Battery and electronics of a cleaning robot hang between its two rails, in a tray under the lid. Datum: the tray's left end, its middle line and the rails' top.

The rails are 225 mm apart, with M4 threads at x = 31, 241, 451 and 661, y = ±124. Deck sheets end at x = −0.3 and 691.3. Bristles sweep 77 below; the lid's glass is 20 above.

- Battery: 3 kg, 150 × 160 × 74, centred at (581, −25); strap screws M4 at x = 492 and 670.
- Controller: M4 at x = 116 and 316, y = ±98.
- Cable clips: M4 at (506, 82), (616, 82).
- Plugs, 43 below: left end, 22 mm at y = 50, 22 and 13 mm at 0, −18, −35, −52, −69; right end, 22 mm at 52, 85.
- Floor plugs: 13 mm at (431, ±88).
- Lid stay: M5, left end, y = 80, 14 below, 150 N.

Some rain gets in. 400 yearly.

This is an open box with two flanges, so I fold it from one sheet of 1.5 mm 5052, laser-cut with all its holes. It is powder coated.

The flanges lie on the rails and carry the weight straight down; their eight M4 screws only hold the tray in place. The walls stand 220 mm apart outside, 2.5 mm clear of each rail. A depth of 65 mm is a balance. The floor stays 12 mm above the bristles, which leaves room for nuts and screw ends, and there is still 9.5 mm beyond the battery's height for padding, strap and clearance.

The end walls fold up between the sides with a 0.3 mm gap, and 4 mm reliefs at the corners let the bends form without tearing. No welding is needed. The left one takes the lid stay's screw.

Battery strap, controller and clips get eight pressed-in M4 nuts, because the sheet is too thin to tap. The cable holes are as large as the plugs, so finished cables pass through. A 3 mm drain at each end lets water out.

The part in OpenSCAD (millimetres):

```openscad
/*
Tray. A folded box that hangs between the rails by its two flanges.

Its left end is x = -26 and its floor's underside z = 0, so the datum lies at (-26, 0, 65). Heights among the constants count from 182 below the floor's underside.
*/

$fn = 96;
eps = 0.01;

// turns that point z out of a face
LEFT = [0, -90, 0];
RIGHT = [0, 90, 0];
DOWN = [180, 0, 0];
SIDES = [-1, 1];

SHEET = 1.5;
BEND_R = 1.5;
CLEAR = [[3, 3.4], [4, 4.5], [5, 5.5], [6, 6.6], [8, 8.5]];
CLINCH = [[4, 5.4], [5, 6.4]];  // hole of a self-clinching nut
TOP = 250;
HALF_WIDTH = 150;
RAIL_Y = HALF_WIDTH - SHEET;
RAIL_TOP = TOP - 2 * SHEET;
DECK_SCREW_Y = 124;
TRAY_X = [-26, 665];
TRAY_HALF = 110;
TRAY_LOW = 182;
TRAY_SCREW_X = [5, 215, 425, 635];
SEAM = 0.3;
STAY_FOOT = [0, 80, 233];
BOX_X = 190;
BOX_EARS = [for (s = SIDES, t = SIDES) [s * 100, t * 98]];
CABLE_Z = 204;

// the tray's hole that the plug of each of the controller's sockets passes
M17 = 22;
M12 = 22;
M8 = 13;
SMA = 13;

LEFT_GROMMETS = [  // y and hole
    [50, M17],   // travel
    [22, M12],   // main
    [0, M8],     // charge
    [-18, M8],   // rain
    [-35, SMA],  // radio
    [-52, M8],   // left stop
    [-69, SMA],  // aerial
];
BRUSH_GROMMET_Y = 52;
STOP_GROMMET_Y = 85;
RIGHT_GROMMETS = [[BRUSH_GROMMET_Y, 22], [STOP_GROMMET_Y, 22]];
FLOOR_GROMMETS = [for (s = SIDES) [405, s * 88]];
TRAY_CLIPS = [[480, 82], [590, 82]];
BATTERY_AT = [555, -25];
STRAP_SCREW_X = 89;

TRAY_NUTS = [
    for (ear = BOX_EARS) [BOX_X + ear.x, ear.y],
    for (s = SIDES) [BATTERY_AT.x + s * STRAP_SCREW_X, BATTERY_AT.y],
    each TRAY_CLIPS
];

mid = SHEET / 2;
wall = TRAY_HALF - SHEET / 2;
high = RAIL_TOP - TRAY_LOW;
relief = BEND_R + SHEET + 1;

function unit(v) = v / norm(v);
function across(v) = [-v.y, v.x] / norm(v) * SHEET / 2;

// One face of a folded sheet: s = 1 is left of the path, s = -1 right of it.
function face(p, s) = let (n = len(p) - 1) [
    p[0] + s * across(p[1] - p[0]),
    for (i = [1 : 1 : n - 1])
        let (
            u = unit(p[i - 1] - p[i]),
            v = unit(p[i + 1] - p[i]),
            centre = p[i] + (u + v) * (BEND_R + SHEET / 2),
            r = BEND_R + SHEET / 2 * (1 - s * sign(cross(-u, v)))
        )
        for (k = [0 : $fn / 4])
            let (a = k * 360 / $fn)
            centre - r * (v * cos(a) + u * sin(a)),
    p[n] + s * across(p[n] - p[n - 1])
];

// The section of a sheet whose middle runs through points, with a square bend at each corner.
module folded(points) {
    right = face(points, -1);
    polygon(concat(face(points, 1), [for (i = [len(right) - 1 : -1 : 0]) right[i]]));
}

// A box between two values on each axis.
module block(xs, ys, zs) {
    translate([min(xs), min(ys), min(zs)])
        cube([abs(xs[1] - xs[0]), abs(ys[1] - ys[0]), abs(zs[1] - zs[0])]);
}

// Holes through the sheet from a face that looks along way.
module drill(d, points, way = DOWN) {
    for (p = points)
        translate(p)
            rotate(way)
                translate([0, 0, -SHEET - eps])
                    cylinder(d = d, h = SHEET + 2 * eps);
}

module hat() {
    translate([TRAY_X[0], 0, 0])
        rotate([90, 0, 90])
            linear_extrude(TRAY_X[1] - TRAY_X[0])
                folded([
                    [-RAIL_Y, high + mid], [-wall, high + mid], [-wall, mid],
                    [wall, mid], [wall, high + mid], [RAIL_Y, high + mid]
                ]);
}

module end_wall(x, s) {
    rotate([90, 0, 0])
        linear_extrude(2 * (TRAY_HALF - relief), center = true)
            folded([[x - s * (relief + eps), mid], [x - s * mid, mid], [x - s * mid, high]]);
    block([x, x - s * SHEET],
          [SHEET + SEAM - TRAY_HALF, TRAY_HALF - SHEET - SEAM],
          [relief, high]);
}

difference() {
    union() {
        difference() {
            hat();
            for (i = [0, 1])
                block([TRAY_X[i] + SIDES[i] * eps, TRAY_X[i] - SIDES[i] * relief],
                      [-TRAY_HALF - eps, TRAY_HALF + eps],
                      [-eps, relief]);
        }
        for (i = [0, 1])
            end_wall(TRAY_X[i], SIDES[i]);
    }

    // grommets
    for (g = LEFT_GROMMETS)
        drill(g[1], [[TRAY_X[0], g[0], CABLE_Z - TRAY_LOW]], LEFT);
    for (g = RIGHT_GROMMETS)
        drill(g[1], [[TRAY_X[1], g[0], CABLE_Z - TRAY_LOW]], RIGHT);
    drill(M8, [for (p = FLOOR_GROMMETS) [p.x, p.y, 0]]);

    drill(lookup(5, CLEAR), [STAY_FOOT + [TRAY_X[0], 0, -TRAY_LOW]], LEFT);
    drill(lookup(4, CLINCH), [for (p = TRAY_NUTS) [p.x, p.y, 0]]);
    drill(lookup(4, CLEAR), [for (x = TRAY_SCREW_X, s = SIDES) [x, s * DECK_SCREW_Y, high]]);
    drill(3, [for (i = [0, 1]) [TRAY_X[i] - SIDES[i] * 12, 0, 0]]);  // drains
}
```
